- The rear half of a round robot's skirt; it hides the running gear and carries sensors.
- Datum: the robot's axis and the floor; angles from straight back.
- Brackets with M4 threads, faces at radius 302: at 0° and ±68°, 49.9 mm high; at ±78°, 175.9 mm high.
- Sonars, 18 mm: ±22.5° and ±67.5°, 160 mm high. Floor sensors look out through 14 mm windows at ±34°, 153 mm high.
- Charging studs, M6: ±8°, 120 mm high; a 14 mm receiver between them.
- Safety edge, 30 mm tall, bonded round the outside at 70 mm; its lead enters at 0°.
- The upper shell starts at 200 mm. A like half closes the front at ±90°.
- It must come off rearward with the robot standing on its wheels.
- Bumps at creeping speed, mopped floors. 60 a year.

A plain half cylinder needs no mould. I rout a strip of 3 mm ABS a little too large, then bend it hot over a drum to an inside radius of 302 mm, where it lies on the brackets. Its edges and holes are routed to a template after that, on the drum: extruded sheet shrinks when it is first heated, and 1% would carry the holes at ±78° 4 mm off their threads. No laser: it chars ABS and drives off hydrogen cyanide. ABS stands wet floors and small bumps, and the safety edge bonds to it.

It spans 89.9° to each side. That is short of a half circle, so it draws straight back past the wheels, and it leaves about 1 mm at the joints with the front half. Its top at 199 mm leaves 1 mm under the shell. Its foot is 24 mm over the floor.

Five M4 screws enter from outside. The lower three sit just under the safety edge, so nobody has to peel it off. The remaining holes follow the sensors, studs and lead.

CAD program (CadQuery, mm):

```python
"""Rear cover."""

import math
import cadquery as cq


def cos(degrees):
    return math.cos(math.radians(degrees))


def sin(degrees):
    return math.sin(math.radians(degrees))


def tan(degrees):
    return math.tan(math.radians(degrees))


THICK = 6.35
SHEET = 3.04
CLEAR = {2.5: 2.9, 3: 3.4, 4: 4.5, 5: 5.5, 6: 6.6, 8: 9, 12: 13}
SIDES = (-1, 1)  # left, right
WALL = 3
BASE_R = 305
SHELL_Z = 200
SEAM = 1
BASE_Z = 26.5
POST_L = 160
BASE_TOP = BASE_Z + THICK
LOWER_Z = BASE_TOP + POST_L
COVER_ZS, COVER_HALF = (24, SHELL_Z - SEAM), 89.9
FOOT_BRACKETS, HUNG_BRACKETS = (-68, 0, 68), (-78, 78)  # degrees from the middle of the cover
SONAR_Z = 160
SONAR_D = 18
BUMPER_Z = 70
CONTACT_Z = 120
CONTACT_ANGLE = 8
DOCK_EYE_D = 14
FLOOR_ANGLES, FLOOR_DIP = (-34, 34), 25
FLOOR_WINDOW_D = 14
FLOOR_BRACKET_R = 293
FLOOR_DROP = 30
BRACKET_HOLES = (17, 29)

# Bearing and height of each hole
SONARS = [(a, SONAR_Z) for a in (-67.5, -22.5, 22.5, 67.5)]
CONTACTS, DOCK_EYE = [(s * CONTACT_ANGLE, CONTACT_Z) for s in SIDES], (0, CONTACT_Z)
BUMPER_WAYS = [(0, BUMPER_Z)]
COVER_SCREWS = [
    (a, z)
    for angles, z in (
        (FOOT_BRACKETS, BASE_TOP + BRACKET_HOLES[0]),
        (HUNG_BRACKETS, LOWER_Z - BRACKET_HOLES[0]),
    )
    for a in angles
]
FLOOR_SEAT = (
    cq.Location((0, 0, -SHEET / 2))
    * cq.Location((0, 0, 0), (0, 1, 0), 90 + FLOOR_DIP)
    * cq.Location((FLOOR_DROP, 0, SHEET / 2))
)
SEAT_X, _, SEAT_Z = FLOOR_SEAT.toTuple()[0]
FLOOR_WINDOW_Z = LOWER_Z + SEAT_Z - (BASE_R - WALL / 2 - FLOOR_BRACKET_R - SEAT_X) * tan(FLOOR_DIP)
FLOOR_WINDOWS = [(a, FLOOR_WINDOW_Z) for a in FLOOR_ANGLES]


def radial(angle, r, z):
    """A plane on a round wall, its normal outward and its y axis up."""
    return cq.Plane(
        origin=(r * cos(angle), r * sin(angle), z),
        xDir=(-sin(angle), cos(angle), 0),
        normal=(cos(angle), sin(angle), 0),
    )


def wall_holes(body, places, d):
    """Holes through a curved wall."""
    for angle, z in places:
        body = body.cut(cq.Workplane(radial(angle, BASE_R + 5, z)).circle(d / 2).extrude(-14))
    return body


def hoop(r, t, zs, half):
    """A strip of sheet, rolled about the z axis with r inside, half degrees to each side of the x axis."""
    return (
        cq.Workplane("XZ")
        .moveTo(r, zs[0])
        .lineTo(r + t, zs[0])
        .lineTo(r + t, zs[1])
        .lineTo(r, zs[1])
        .close()
        .revolve(2 * half, (0, 0, 0), (0, 1, 0))
        .rotate((0, 0, 0), (0, 0, 1), -half)
    )


cover = hoop(BASE_R - WALL, WALL, COVER_ZS, COVER_HALF)
cover = wall_holes(cover, SONARS, SONAR_D)
cover = wall_holes(cover, FLOOR_WINDOWS, FLOOR_WINDOW_D)
cover = wall_holes(cover, COVER_SCREWS, CLEAR[4])
cover = wall_holes(cover, CONTACTS + BUMPER_WAYS, CLEAR[6])
cover = wall_holes(cover, [DOCK_EYE], DOCK_EYE_D)

result = cover
```
